The trailing axle of a toy car is built from two identical flat pieces, crossed at right angles and put in from opposite sides. Design that piece. Distances along the axle run from the car's centreline, in mm.
- Bearings: 11.5 round holes in fixed side plates, between 9.6 and 12.6 on each side.
- Wheels: inner faces at 33, 3 thick, with crossed slots 7.9 by 2.95.
- End play between 2 and 4; the axle must not come out once built.
- Overall length at most 88.
- Load: 40 N on the body, shared by both bearings and carried to both wheels. A 110 N compression test is also wanted.
- It turns at about 240 rpm, indoors, without bought bearings.
- Children join it with wood glue. 4,000 pieces a year.

Each strip is laser-cut from 3 mm birch plywood, with the face grain along its length, and slit 2.95 mm wide from its middle to one end, with small lead-ins. Two of them slide together and are glued into a cross. Plywood varies in thickness, so I pick sheets that measure 3.0 mm, to grip in the wheels' 2.95 mm slots.

The strip is 10 mm wide, so the cross measures 10.4 mm over its corners and turns with 1 mm of play. A crossbar 13.6 mm wide on the solid half starts at 14 mm and cannot pass the hole. With its twin on the other side, that gives 2.8 mm of end play.

Beyond 33 mm the strip narrows to 8 mm, which makes a shoulder for the wheel. It ends at 39 mm.

Under 40 N each wheel takes 20 N, 23.4 mm outside its bearing: 468 N mm. The cross has a section modulus of 53 mm³, so the stress is 9 MPa. In the 110 N test each wheel takes 55 N, which makes 1,287 N mm and 24 MPa. MDF bears 23 MPa and would miss the test. An 11 mm wide MDF strip would come to 20 MPa, but its cross measures 11.4 mm over the corners and would bind in the 11.5 mm holes. Birch plywood bears about 30 MPa on edge along its face grain, so the 10 mm strip passes by this sum.

CAD program (FreeCAD, mm):

```python
"""Axle strip. Stop lugs on one half, and a slit for its twin in the other."""

import FreeCAD as App
import Part
from FreeCAD import Vector

SHEET = 3  # birch plywood, face grain along x
LIGHT_GRIP = 0.05  # interference across the sheet
SLOT = SHEET - LIGHT_GRIP  # set SHEET to each batch's measured thickness
INNER = 9.6
OUTER = INNER + SHEET
LEAD_IN = 0.3
AXLE_L, AXLE_W, AXLE_SEAT_W, AXLE_SHOULDER, AXLE_END_R = 78, 10, 8, 33, 1.5
STOP_L, STOP_W, STOP_R = 3, 13.6, 0.8
AXLE_FLOAT = 2.8  # end play between the lugs, shared evenly by both sides
STOP_X = OUTER + AXLE_FLOAT / 2


def rounded_plate(x, length, width, radius):
    """A plate from x on, centred across y, with its upright edges rounded."""
    plate = Part.makeBox(length, width, SHEET, Vector(x, -width / 2, 0))
    upright = [e for e in plate.Edges if e.BoundBox.ZLength > SHEET / 2]
    return plate.makeFillet(radius, upright)


seat = rounded_plate(-AXLE_L / 2, AXLE_L, AXLE_SEAT_W, AXLE_END_R)
middle = Part.makeBox(2 * AXLE_SHOULDER, AXLE_W, SHEET, Vector(-AXLE_SHOULDER, -AXLE_W / 2, 0))
stop = rounded_plate(-STOP_X - STOP_L, STOP_L, STOP_W, STOP_R)
strip = seat.multiFuse([middle, stop]).removeSplitter()

# The slit's mouth flares at 45 degrees, and runs on past the strip's end
flare_start = AXLE_L / 2 - LEAD_IN
flare_end = AXLE_L / 2 + LEAD_IN
slit = Part.Face(Part.makePolygon([
    Vector(0, -SLOT / 2, 0),
    Vector(flare_start, -SLOT / 2, 0),
    Vector(flare_end, -SLOT / 2 - 2 * LEAD_IN, 0),
    Vector(flare_end, SLOT / 2 + 2 * LEAD_IN, 0),
    Vector(flare_start, SLOT / 2, 0),
    Vector(0, SLOT / 2, 0),
    Vector(0, -SLOT / 2, 0),
])).extrude(Vector(0, 0, SHEET))

result = strip.cut(slit)
Part.show(result)
```
